- Carries hydraulic and electrical units inside an underwater vehicle's welded aluminium frame: about 120 kg, at 3 g.
- Datum: shelf centre, x to port, y aft.
- Rests on two beams with 50 mm wide seats, outer edges at y ±345.5, between posts 1,140 apart.
- Units stand on top and are screwed from below:
  - Compensators at (-480, -190), (-480, 0), (-480, 190), turned 0, 90, 180°, and a reservoir at (450, 175), turned -90°. Each has M8 at (±45, 0) and fittings, 22 across flats, hanging at (0, 0) and (±22, 42).
  - Valve pack, 380 x 140, at (110, 20): M10 at (±40, ±50).
  - Boxes at (-240, ±185): M8 at (±90, 0).
  - Filters at (510, -40), and (500, -262) turned 90°: M8 at (0, ±30).
- Hoses and cables pass up and down beside the valve pack.
- Sea water. Two a year.

The shelf is a flat plate with many holes, so I cut it by laser from 10 mm 6061-T6, which welds to the frame and is painted with it. At 3 g the load is 3.5 kN. Spread over the 641 mm between the seats' middles, it gives 3.5 x 0.641/8 = 0.28 kN m. Even on the 796 mm of width left beside a window that is 21 MPa, so no ribs are needed.

The shelf is 1,136 long, which leaves 2 mm at each end between the posts. Welding draws posts together by a millimetre or so, and a shelf of 1,140, exactly the gap between them, would jam.

Two windows, 340 x 170 and 340 x 200, open the plate on either side of the valve pack for hoses and cables. Their corners have a 40 mm radius, so that no crack starts there. It does not protect a hose that rubs: the laser leaves sharp edges at both faces of the plate, and the program draws them sharp. Break the windows' edges by 1 mm before painting, and sleeve the hoses and cables where they cross them.

Screw holes are plain clearance, 9 for M8 and 11 for M10. The fittings under the compensators get 34 mm holes, because a 22 mm hexagon is 25.4 across its corners and a socket must go round it.

CAD program (CadQuery, mm):

```python
"""Shelf."""

import cadquery as cq

WEB = 75
LEG = 50
PLATE = 10
HALF_W = 620
INNER = HALF_W - LEG
MID_POST = 308
SHELF_Y = MID_POST + WEB / 2
END_GAP = 2  # to the posts, which welding draws together
FOOT_HOLES = [(a * 50, b * 40) for a in (-1, 1) for b in (-1, 1)]
SHELF_PACK = (110, 20)
BOX_FEET = ((-90, 0), (90, 0))
SHELF_BOXES = ((-240, 185), (-240, -185))
COMP_FEET = ((-45, 0), (45, 0))
COMP_SERVICE = {"Low oil switch": (0, 0), "Fill coupling": (-22, 42), "Oil relief valve": (22, 42)}  # in the base, through the shelf
COMPS, TANK = ((-480, -190, 0), (-480, 0, 90), (-480, 190, 180)), (450, 175, -90)  # x, y, turn
FILTERS, FILTER_FEET = ((510, -40, 0), (500, -262, 90)), ((0, -30), (0, 30))
CLEAR = {3: 3.4, 4: 4.5, 5: 5.5, 6: 6.6, 8: 9, 10: 11, 12: 13.5, 16: 17.5}


def shifted(middles, spots):
    """A pattern of holes at each (x, y) or (x, y, turn)."""
    return [
        (cq.Location((x, y, 0), (0, 0, 1), sum(turn)) * cq.Location((u, v, 0))).toTuple()[0][:2]
        for x, y, *turn in middles
        for u, v in spots
    ]


def windows(spots, thickness, radius=25):
    """Openings (x, y, length, width) that let water, hoses and cables through a plate."""
    openings = cq.Workplane("XY")
    for x, y, length, width in spots:
        openings = openings.add(
            cq.Workplane("XY").center(x, y).rect(length, width).extrude(thickness).edges("|Z").fillet(radius)
        )
    return openings.combine()


result = (
    cq.Workplane("XY")
    .box(2 * (INNER - END_GAP), 2 * SHELF_Y, PLATE, centered=(True, True, False))
    .cut(windows([(115, 205, 340, 170), (115, -185, 340, 200)], PLATE, 40))
    .faces(">Z")
    .workplane(origin=(0, 0, PLATE))
    .pushPoints(shifted(COMPS + (TANK,), COMP_SERVICE.values()))
    .hole(34)
    .pushPoints(shifted([SHELF_PACK], [(v, u) for u, v in FOOT_HOLES]))
    .hole(CLEAR[10])
    .pushPoints(shifted(SHELF_BOXES, BOX_FEET) + shifted(COMPS + (TANK,), COMP_FEET) + shifted(FILTERS, FILTER_FEET))
    .hole(CLEAR[8])
)
```
